This is the upright shell of an oil diffusion pump: it holds vacuum against 1 bar outside, sees silicone oil at up to 240 °C at its foot, and carries a water coil brazed round it; 300 are needed a year. With heights from its lower end, it enters a seat 226.2 mm across and 3 mm deep in the underside, at 387 mm, of an inlet flange bored 220 mm, and at its foot takes a boiler plate 221.8 mm across and 8 mm thick, flush with the end, which the atmosphere pushes upward. Counted anticlockwise from above, it needs openings for a 30 mm sight-glass spigot at 0° and 32 mm up, a 14 mm filling spigot at 220° and 145.5 mm up, and a 70 mm foreline passage at 270° and 81.75 mm up.

The shell has to seal, resist collapse and locate two welded ends. I make it from 304 plate, laser cut, rolled and seam welded: 228 mm outside, 4 mm thick, 390 mm high. As a long tube it would collapse at about 24 bar, so 1 bar leaves ample margin, and there is metal to turn true registers.

At the foot the bore opens from 220 to 222 mm over 8 mm. The boiler plate stops on the 1 mm shoulder, and the atmosphere's 3.9 kN presses it there instead of pulling on the weld. At the top the outside is turned to 226 mm for 3.5 mm. That is 0.5 mm longer than the flange's seat, so the shell's end face seats first.

The ports are cut after rolling, so that they stay round: 70, 30.2 and 14.2 mm. The seam stands at 50°, clear of all three.

CAD program (build123d, mm):

```python
"""Body."""

from math import radians, tan
from build123d import *

UP = (Align.CENTER, Align.CENTER, Align.MIN)
GAP = 0.1  # a side, where pieces are welded or brazed
EDGE = 0.5  # by which the turned top is longer than the flange's seat
HEIGHT, BODY_R, SEAM_Z = 445, 114, 42
WALL = 4
BORE_R = BODY_R - WALL
SEAT, SEAM_ANGLE = 3, 50  # depth of a tube in its flange, and the upright weld
END_CUT = 1  # a side, turned off the rolled shell where flange and boiler plate fit
VG200 = dict(d=300, t=16, pcd=270, holes=8, hole=15, groove=(225, 241, 4.5))
INLET_Z = HEIGHT - VG200["t"]
BODY_H = INLET_Z + SEAT - SEAM_Z
FORE_Y = -185
KNEE_Z = 135
ARM_SLOPE = 9
ARM_PORT_D = 70
ARM_PORT_Z = KNEE_Z + (FORE_Y + BODY_R) * tan(radians(ARM_SLOPE))
BOILER_T = 8
SIGHT_Z = 74
NECK_SPIGOT = 30
FILL_ANGLE = 220
FILL_Z = 187.5
PORT_SPIGOT = 14


def radial(angle, r, z):
    """A place round the pump's axis, with its z outward and its y up."""
    return Rot(0, 0, angle + 90) * Pos(0, -r, z) * Rot(90, 0, 0)


BODY_PORTS = [(radial(angle, BODY_R, z - SEAM_Z), d) for angle, z, d in
              [(-90, ARM_PORT_Z, ARM_PORT_D), (0, SIGHT_Z, NECK_SPIGOT + 2 * GAP), (FILL_ANGLE, FILL_Z, PORT_SPIGOT + 2 * GAP)]]

with BuildPart() as part:
    Cylinder(BODY_R, BODY_H, align=UP, rotation=(0, 0, SEAM_ANGLE))
    Cylinder(BORE_R, BODY_H, align=UP, rotation=(0, 0, SEAM_ANGLE), mode=Mode.SUBTRACT)
    with BuildSketch(Plane.XZ.rotated((0, 0, SEAM_ANGLE))):
        with Locations((BORE_R, 0)):
            Rectangle(2 * END_CUT, 2 * BOILER_T)
        with Locations((BODY_R, BODY_H)):
            Rectangle(2 * END_CUT, 2 * (SEAT + EDGE))
    revolve(mode=Mode.SUBTRACT)
    for place, d in BODY_PORTS:
        with Locations(place):
            Hole(d / 2, 3 * WALL)

result = part.part
```
